We need 200 trays a year for the 2.3 kg battery of a survey drone, a pouch pack 90 mm wide and 205 long that two 25 mm straps hold and that the user shifts aft by up to 80 mm, 10 mm for each 125 g of payload. The pack lies on a 3 mm hook-and-loop pad, 40 mm wide, which is stuck to the tray along the centreline from y = 170 to 370. Seen from above, with x from the centreline (left positive) and y from the nose, the pack's front starts at y = 127.5; the tray's underside rests on supports at one level, its front is held by two fixed studs at x = ±26, y = 162, 4 mm thick with 8 mm heads 1.5 mm high and 2.4 mm of height under them, and its rear by a 2.9 mm tapping screw at x = -44, y = 420 and two M3 standoffs of a power socket at x = 10 and 44, y = 434, between which two 6.5 mm leads pass down. Screw ends of the payload lie below in two bands, from y = 258 to 285 and from 326 to 353, and must never reach the cells; flight loads come to 68 N.

A flat plate that insulates and resists a screw point is what this asks for, so I laser-cut it from 2 mm phenolic laminate.

Keyholes hook the front under the studs: the heads enter 7 mm behind the seat, and the tray slides home. The heads then stand 1.9 mm above the plate, and the pad holds the pack 1.1 mm clear of them and leaves the straps room to come out from under it. Only the rear is screwed. With the pack at its last position its rear face is at y = 412.5, still clear of the screw's head.

Slots at x = ±38 take the straps at y = 217 and 310. Three windows sit forward of y = 246, and behind them only the rear strap slots open the plate under the pack; these lie between the two bands of payload screws.

Two 8 mm ears reach back to the standoffs and leave 26 mm between them for the leads. Nine engraved ticks on each side, from y = 332.5 at a pitch of 10 mm, show where to set the pack's rear face.

The part in build123d (millimetres):

```python
"""Battery tray. Solid over both bands of payload screws, so that none reaches the cells."""

from build123d import *

PLATE_T = 2
TRAY_OUTLINE, TRAY_STUDS, TRAY_SCREWS = [(27, 128), (48, 195), (48, 426)], [(26, 162)], [(-44, 420)]
TRAY_EARS = (8, 442)  # the standoffs of the battery's socket screw through them into posts, and its leads go down between them: width, end
STUD_D, STUD_HEAD, STUD_PLAY, KEYHOLE = 4, (8, 1.5), 0.4, 7  # the tray hooks under two studs, so that no metal lies under the cells
BATTERY = (90, 205, 65)
BATTERY_Y = 230
TRIM_TICKS, TRIM_PITCH, TICK = 9, 10, (27, 10, 0.15, 0.3)  # the pack goes one tick aft for each 125 g of payload; x, length, width, depth
STRAPS_Y = (217, 310)
STRAP_W = 25
STRAP_SLOT_X = 38
STRAP_SLOT_W = 5
TRAY_WINDOW = (56, 14)
TRAY_WINDOWS_Y = (195, 217, 239)
TRAY_HOLE_D = 3.6
BATTERY_PLUG = (27, 434)
FLANGE_SCREWS = 34
TOP = (Align.CENTER, Align.CENTER, Align.MAX)


def across(half):
    """An outline or pattern from its left half."""
    return [*half, *((-x, y) for x, y in reversed(half))]


def trim_ticks():
    """Middles of the ticks that the pack's rear face is set to."""
    return [(side * TICK[0], BATTERY_Y + BATTERY[1] / 2 + k * TRIM_PITCH) for side in (1, -1) for k in range(TRIM_TICKS)]


def flange_screws():
    return [(BATTERY_PLUG[0] + x * FLANGE_SCREWS / 2, BATTERY_PLUG[1]) for x in (1, -1)]


with BuildPart() as tray:
    with BuildSketch() as plan:
        Polygon(*across(TRAY_OUTLINE), align=None)
        with Locations(*((x, TRAY_EARS[1]) for x, _ in flange_screws())):
            Rectangle(TRAY_EARS[0], 20, align=(Align.CENTER, Align.MAX))
        fillet(plan.vertices(), 3)
        with Locations(*TRAY_SCREWS, *flange_screws()):
            Circle(TRAY_HOLE_D / 2, mode=Mode.SUBTRACT)
        with Locations(*across(TRAY_STUDS)):  # keyholes
            SlotCenterPoint((0, KEYHOLE / 2), (0, 0), STUD_D + 2 * STUD_PLAY, mode=Mode.SUBTRACT)
            with Locations((0, KEYHOLE)):
                Circle(STUD_HEAD[0] / 2 + STUD_PLAY, mode=Mode.SUBTRACT)
        with Locations(*across([(STRAP_SLOT_X, y) for y in STRAPS_Y])):
            SlotOverall(STRAP_W + 6, STRAP_SLOT_W, rotation=90, mode=Mode.SUBTRACT)
        with Locations(*((0, y) for y in TRAY_WINDOWS_Y)):
            SlotOverall(*TRAY_WINDOW, mode=Mode.SUBTRACT)
    extrude(amount=PLATE_T)
    with Locations(*((x, y, PLATE_T) for x, y in trim_ticks())):
        Box(*TICK[1:], align=TOP, mode=Mode.SUBTRACT)

result = tray.part
```
